A palletizer's arm pivots on a shaft carried by two bearings on a sliding carriage. This block holds the bearing that fixes the arm sideways; the other one floats.
- Pivot axis: 80 mm above the carriage's machined face.
- Bearing: sealed ball bearing, 50 x 90 x 20 mm, lying 90.6 to 110.6 mm from the arm's middle plane. Its outer ring must be held both ways.
- The arm's fork turns 82.5 mm from that plane. A 60 mm spacer on the shaft runs from the fork to the bearing.
- Loads: up to 20 kN square to the shaft in any direction, 2 kN along it, reversing at every slew.
- The bearing is changed on site, from the outside.
- The block must return to its place when refitted.
- 240 a year.

The fork leaves 28 mm up to the bearing's outer face, and 25.4 mm plate uses it with nearly 3 mm of clearance. The bearing sits in a 20 mm deep bore from outside, against a 5.4 mm lip with a 78 mm hole that the spacer passes freely. Four M5 threads round the bore take a ring that holds it from the other side, so it comes out without moving the block.

The crown is 58 mm in radius, 13 mm of wall round the bearing. Two such walls under 20 kN see 20,000 / (2 x 13 x 25.4) = 30 MPa, well within S235.

A push along the carriage tips the block over its foot, so the foot spreads to 136 mm with M12 threads 104 mm apart: about 13 kN on the far one, and 6 kN more from the push along the shaft. Two 10 mm pin holes between them give its place back. The outline is plasma-cut; only bore, foot, threads and pin holes are machined.

CAD program (build123d, mm):

```python
"""Shaft block. Holds its bearing both ways, between a lip and the retainer.

Drawn about the pivot axis: the foot lies on y = -80, and z runs outward from the face toward the fork, 85.2 from the arm's middle plane.
"""

import math
from functools import cache
from build123d import *

def cos(degrees):
    return math.cos(math.radians(degrees))


def sin(degrees):
    return math.sin(math.radians(degrees))


def heading(a, b):
    return math.degrees(math.atan2(b[1] - a[1], b[0] - a[0]))


def toward(point, length, angle):
    return (point[0] + length * cos(angle), point[1] + length * sin(angle))


def circle_of(count, across, first=0):
    return [toward((0, 0), across / 2, first + 360 * k / count) for k in range(count)]


PLATE_25 = 25.4
PITCH = {3: 0.5, 4: 0.7, 5: 0.8, 6: 1, 8: 1.25, 10: 1.5, 12: 1.75}
TAP_DRILL = {3: 2.5, 4: 3.3, 5: 4.2, 6: 5, 8: 6.8, 10: 8.5, 12: 10.2}
LEAD_IN = 0.5
TIGHT = 0.02  # off the seat of an outer ring, N7
BALL_OD = 90
BALL_W = 20
BALL_LIP = 78
RETAINER_SCREWS = circle_of(4, 103, 45)
PIVOT_H = 80
BLOCK_W, BLOCK_R, BLOCK_SCREWS, BLOCK_DOWELS = 136, 58, 52, 26
X, Y, Z = Vector(1, 0, 0), Vector(0, 1, 0), Vector(0, 0, 1)


def frame(origin, x=X, z=Z):
    return Location(Plane(origin=origin, x_dir=x, z_dir=z))


def spots(points, face, at):
    """Places on the face that looks along "+z", "-x" and so on, with their z out of it. Points are its other two coordinates."""
    k = "xyz".index(face[1])
    out = (X, Y, Z)[k] * (1 if face[0] == "+" else -1)
    return [frame((*p[:k], at, *p[k:]), Y if k == 0 else X, out) for p in points]


def wrapped(circles):
    """A face whose edge runs counter-clockwise round circles (x, y, radius); a negative radius is a hollow, 0 a corner."""
    ways = [heading(a, b) - 90 + math.degrees(math.asin((a[2] - b[2]) / math.dist(a[:2], b[:2]))) for a, b in zip(circles, circles[1:] + circles[:1])]
    edges = []
    for k, (a, b) in enumerate(zip(circles, circles[1:] + circles[:1])):
        sweep = (ways[k] - ways[k - 1]) % 360 - 360 * (a[2] < 0)
        if a[2]:
            edges.append(Edge.make_three_point_arc(*(toward(a, a[2], ways[k - 1] + sweep * f) for f in (0, 0.5, 1))))
        edges.append(Edge.make_line(toward(a, a[2], ways[k]), toward(b, b[2], ways[k])))
    return Face(Wire(edges))


def half_section(corners):
    """The half section (radius, z) of a turned piece; a third number chamfers that corner."""
    points = []
    for a, b, c in zip(corners[-1:] + corners[:-1], corners, corners[1:] + corners[:1]):
        points += [toward(b, b[2], heading(b, other)) for other in (a, c)] if len(b) > 2 else [b]
    return Face(Wire.make_polygon([(r, 0, z) for r, z in points]))


def cutter(*corners):
    return Solid.revolve(half_section([(0, 0), *corners, (0, corners[-1][1])] if corners[-1][0] else [(0, 0), *corners]), 360, Axis.Z)


@cache
def bored(d, depth, then=0, through=0):
    """A fitting bore with its lead-in, and the smaller hole behind its shoulder."""
    return cutter((d / 2 + LEAD_IN, 0), (d / 2, -LEAD_IN), (d / 2, -depth), *([(then / 2, -depth), (then / 2, -through)] if then else []))


@cache
def blind(d, depth):
    return cutter((d / 2, 0), (d / 2, -depth), (0, -depth - 0.3 * d))


@cache
def tapped(size, depth):
    core, floor = TAP_DRILL[size] / 2, depth + 2.5 * PITCH[size]
    return cutter((size / 2, 0), (size / 2, -depth), (core, -depth), (core, -floor), (0, -floor - 0.6 * core))


def holes(tool, points, face, at):
    with Locations(*spots(points, face, at)):
        add(tool, mode=Mode.SUBTRACT)


def shaft_block(crown, bore):
    t = PLATE_25
    with BuildPart() as body:
        extrude(wrapped([(-BLOCK_W / 2, -PIVOT_H, 0), (BLOCK_W / 2, -PIVOT_H, 0), *crown, (0, 0, BLOCK_R), (-BLOCK_W / 2, 15 - PIVOT_H, 0)]), t)
        holes(bore, [(0, 0)], "+z", t)
        holes(tapped(12, 25), [(s * BLOCK_SCREWS, t / 2) for s in (-1, 1)], "-y", -PIVOT_H)
        holes(blind(10, 17), [(s * BLOCK_DOWELS, t / 2) for s in (-1, 1)], "-y", -PIVOT_H)
    return body.part


with BuildPart() as body:
    add(shaft_block([(BLOCK_W / 2, 15 - PIVOT_H, 0)], bored(BALL_OD - TIGHT, BALL_W, BALL_LIP, PLATE_25)))
    holes(tapped(5, 10), RETAINER_SCREWS, "+z", PLATE_25)

result = body.part
```
